Inside a sealed thruster, in the dry, this piece holds the front ball bearing (10 x 26 x 8), which takes 200 N of propeller thrust in either direction. It slides into a 62 mm socket. Depths run back from its front face, where the front cap seats: the bearing begins at 2.8 mm, and the socket's shoulder, 58 mm inside, is at 13 mm. Four M3 tie screws with 5.5 mm heads pass through at radius 27.3 mm, at 50, 130, 210 and 330°, and pull 4.5 kN in all; no head may stand above the face. Four M4 cap screws enter at radius 25 mm, at 18, 162, 234 and 306°. Three 4.8 mm leads run through at radius 23.5 mm, at 70, 90 and 110°, and their rubber grommets press on the front face. Behind it they enter a curved block, 9.8 mm wide, whose top is at 2.7 mm. We build 3,000 thrusters a year.

The bearing seat must be true to the outside, so both are turned from 6061-T6 bar; pockets and holes are then milled.

- The outside is 61.94 mm, which gives 0.06 mm of play in the socket.
- The bearing rests on a floor 2.2 mm thick round a 22 mm bore. Thrust shears it at only 200 / (π × 26 × 2.2) = 1.1 MPa. A circlip in a 27.2 mm groove, behind a 1.5 mm land, holds it the other way.
- A curved pocket 10.2 mm wide slides over the lead block with 0.2 mm of play a side, and so keys the carrier's angle. The 2.5 mm web left above it backs the grommets. Its lead holes are 5 mm, countersunk behind to guide the leads in.
- Notches 4 mm deep sink the 3 mm tie screw heads by 1 mm. They are open to the rim, since a closed counterbore would leave a wall of only 0.7 mm there.
- The M4 holes are tapped right through.

The part in OpenSCAD (millimetres):

```openscad
// Bearing carrier. z = 0 is the front face.

$fn = 96;
eps = 0.01;

BODY_D = 65;
EDGE = 0.3;
LEAD_IN = 0.5;
TAP_MOUTH = 0.4;
PLAY = 0.06;  // comes off each spigot
CLIP_LAND = 1.5;
SCREW_R = 25;
SCREW_ANGLES = [for (k = [1:4]) 90 + 72 * k];  // four of five even places, the leads take the fifth
SCREW_D = 4;
LEAD_R = 23.5;
LEAD_ANGLES = [110, 90, 70];
LEAD_HOLE = 5;
LEAD_MOUTH = 6.6;
CARRIER_L = 13;
SOCKET_D = 62;
SPIGOT_D = SOCKET_D - PLAY;
TIE_R = 27.3;
TIE_ANGLES = [50, 130, 210, 330];
TIE_CLEAR = 3.4;
TIE_HEAD_W = 6;
TIE_HEAD_DEPTH = 4;
FRONT_BEARING = [10, 26, 8, 15.1];  // ISO 15 6000: bore, outside, width, inner ring
BEARING_CLIP_D = 27.2;  // DIN 472 groove for a 26 bore
BEARING_CLIP_W = 1.3;
BEARING_DEPTH = CLIP_LAND + BEARING_CLIP_W;
CARRIER_BORE = 22;
CARRIER_WEB = 2.5;  // the web over the splice holder seats the grommets, and takes a pull on the leads
HOLDER_W = 9.8;
HOLDER_PLAY = 0.2;

seat = FRONT_BEARING[1];
floor_z = -BEARING_DEPTH - FRONT_BEARING[2];

function polar(r, angle) = r * [cos(angle), sin(angle)];

// A turned piece, from [diameter, z] corners.
module turned(points) {
    rotate_extrude($fn = 240)
        polygon([for (p = points) [p[0] / 2, p[1]]]);
}

// Round-ended notches on the tie screws' circle, open to the rim.
module notches(width, angles) {
    for (a = angles)
        hull()
            for (r = [TIE_R, BODY_D / 2])
                translate(polar(r, a)) circle(d = width);
}

// A round-ended slot along an arc about the origin.
module arc_slot(r, from, to, width) {
    n = 48;
    polygon(concat(
        [for (i = [0:n]) polar(r + width / 2, from + (to - from) * i / n)],
        [for (i = [1:n - 1]) polar(r, to) + polar(width / 2, to + 180 * i / n)],
        [for (i = [0:n]) polar(r - width / 2, to + (from - to) * i / n)],
        [for (i = [1:n - 1]) polar(r, from) + polar(width / 2, from + 180 + 180 * i / n)]
    ));
}

// Goes down from z = 0, with a 90 degree mouth.
module countersunk_hole(d, mouth) {
    sink = (mouth - d) / 2;
    translate([0, 0, -CARRIER_L - eps])
        cylinder(d = d, h = CARRIER_L + 2 * eps);
    translate([0, 0, -sink])
        cylinder(d1 = d, d2 = mouth + 2 * eps, h = sink + eps);
}

difference() {
    turned([
        [seat + 2 * EDGE, 0],
        [SPIGOT_D - 2 * EDGE, 0],
        [SPIGOT_D, -EDGE],
        [SPIGOT_D, LEAD_IN - CARRIER_L],
        [SPIGOT_D - 2 * LEAD_IN, -CARRIER_L],
        [CARRIER_BORE, -CARRIER_L],
        [CARRIER_BORE, floor_z],
        [seat, floor_z],
        [seat, -BEARING_DEPTH],
        [BEARING_CLIP_D, -BEARING_DEPTH],
        [BEARING_CLIP_D, -CLIP_LAND],
        [seat, -CLIP_LAND],
        [seat, -EDGE]
    ]);

    // splice holder pocket
    translate([0, 0, -CARRIER_L - eps])
        linear_extrude(CARRIER_L - CARRIER_WEB + eps)
            arc_slot(LEAD_R, LEAD_ANGLES[2], LEAD_ANGLES[0], HOLDER_W + 2 * HOLDER_PLAY);

    // lead holes, their mouths in the pocket
    for (a = LEAD_ANGLES)
        rotate(a) translate([LEAD_R, 0, -CARRIER_WEB]) rotate([180, 0, 0])
            countersunk_hole(LEAD_HOLE, LEAD_MOUTH);

    // screw holes
    for (a = SCREW_ANGLES)
        rotate(a) translate([SCREW_R, 0, 0])
            countersunk_hole(SCREW_D, SCREW_D + 2 * TAP_MOUTH);

    // tie screws
    translate([0, 0, -TIE_HEAD_DEPTH])
        linear_extrude(TIE_HEAD_DEPTH + eps)
            notches(TIE_HEAD_W, TIE_ANGLES);
    for (a = TIE_ANGLES)
        rotate(a) translate([TIE_R, 0, -CARRIER_L - eps])
            cylinder(d = TIE_CLEAR, h = CARRIER_L + 2 * eps);
}
```
